- Job: hold the moving end of an energy chain behind a gantry carriage.
- Datum: the carriage's flat rear face, and the level of the chain's seat.
- Carriage: two M4 threads, 20 mm apart, 20.5 mm below the seat.
- Chain end link: 40 mm deep, 30 mm wide, its middle 31 mm behind the face and midway between those threads. Two M4 countersunk screws enter from above, 16 mm apart across the carriage.
- Obstacle: a fixed trough wall, 2 mm thick, runs past 6 mm behind the face. Its top is 20 mm below the seat. The trough is fitted after the bracket. Bracket and screw heads must pass it over the full travel.
- Load: allow 20 N from chain and cables, in any direction, with constant reversals.
- 40 a year.

A wall only 6 mm behind the carriage settles the thickness. Sheet of 3 mm, powder of about 0.1 mm on each face and a button head of 2.2 mm take 5.4 and leave 0.6 mm free.

The part is an angle, laser cut from DC01 steel, bent once and powder coated. Its leg is 32 mm high; its shelf reaches back 51 mm, over the wall and to the link's far edge, and passes 17 mm above the wall. At 36 mm wide it supports the whole 30 mm link.

The link's M4 threads are tapped straight into the shelf, where 3 mm gives about four turns, so no nuts have to be held over the trough. The load hardly matters: even in its worst direction, 20 N at 42 mm from the screws, on the leg's 36 x 3 section less its two 4.5 mm holes, gives 840 / 41 = 20 MPa.

The part in FreeCAD (millimetres):

```python
"""X chain bracket. y points to the rear: the carriage's rear face lies at y = 61, the chain's seat at z = 174.5, and the link's middle at x = 3."""

import math
import FreeCAD as App
import Part
from FreeCAD import Vector

ROOF_Z = 1970
MEMBER_H = 50
X_POSE = 164
Y_POSE = -140
BEAM_TOP = ROOF_Z - MEMBER_H / 2
SEAT = 1  # rails lie in milled seats, against one edge
BRIDGE_W = 40
END_T = 10
RAIL15_TOP = 16
RAIL12_TOP = 13
PAD_SKIM = 0.5
BRIDGE_Z = BEAM_TOP - SEAT + RAIL15_TOP + END_T - PAD_SKIM
CARRIAGE_Z = 1708
SPINE_REAR = 37
BACK_Y = SPINE_REAR - SEAT + RAIL12_TOP
BACK_T = 12
BRIDGE_Y = BACK_Y + BACK_T + RAIL15_TOP - SEAT + BRIDGE_W / 2  # middle of the bridge, on which the carriage runs, behind the program's origin
CHAIN_W = 40
LINK_FLOOR = 3
LINK_HOLES = 16
CHAIN_SHEET = 3
X_CHAIN_Y, X_CHAIN_Z, X_CHAIN_R, X_MOVING = -4, -163, 38, 3
DOWN = Vector(0, 0, -1)
FRONT = Vector(0, -1, 0)
BRIDGE = Vector(0, Y_POSE + BRIDGE_Y, BRIDGE_Z)
CARRIAGE = Vector(X_POSE, Y_POSE, CARRIAGE_Z)
X_LINK = BRIDGE + Vector(X_POSE + X_MOVING, X_CHAIN_Y, X_CHAIN_Z + 2 * X_CHAIN_R)


def both(v, middle=0):
    return (middle - v, middle + v)


def rounds(d, points, way, length):
    """Cylinders that start at the points and run along way."""
    return [Part.makeCylinder(d / 2, length, p, way) for p in points]


def bent_sheet(x0, x1, face, bottom, top, rear, t):
    """Upright sheet with a flange bent to the rear, at an inside radius of t. The bend begins at top."""
    def at(y, z):
        return Vector(x0, y, z)

    def bend(r):
        y, z = face + 2 * t, top
        k = r * math.sqrt(0.5)
        return Part.Arc(at(y - r, z), at(y - k, z + k), at(y, z + r)).toShape()

    def line(a, b):
        return Part.LineSegment(at(*a), at(*b)).toShape()

    section = Part.Wire([
        line((face, bottom), (face, top)),
        bend(2 * t),
        line((face + 2 * t, top + 2 * t), (rear, top + 2 * t)),
        line((rear, top + 2 * t), (rear, top + t)),
        line((rear, top + t), (face + 2 * t, top + t)),
        bend(t),
        line((face + t, top), (face + t, bottom)),
        line((face + t, bottom), (face, bottom)),
    ])
    return Part.Face(section).extrude(Vector(x1 - x0, 0, 0))


def make_x_chain_bracket():
    link = X_LINK - CARRIAGE
    face, (x0, x1), top = BACK_Y + BACK_T, both(18, X_MOVING), link.z - 2 * CHAIN_SHEET
    bottom = top - 26
    bracket = bent_sheet(x0, x1, face, bottom, top, link.y + CHAIN_W / 2, CHAIN_SHEET)

    # lower corners of the upright sheet
    corners = [e for e in bracket.Edges
               if e.BoundBox.ZMax < bottom + 0.01 and e.BoundBox.XLength < 0.01]
    bracket = bracket.makeFillet(4, corners)

    # clearance for the M4 screws into the carriage, and M4 threads for the link's screws
    chain_screws = [Vector(x, face + CHAIN_SHEET, 154) for x in both(10, X_MOVING)]
    link_screws = [link + Vector(x, 0, LINK_FLOOR) for x in both(LINK_HOLES / 2)]
    return bracket.cut(rounds(4.5, chain_screws, FRONT, 10) + rounds(4, link_screws, DOWN, 8))


result = make_x_chain_bracket()
Part.show(result)
```
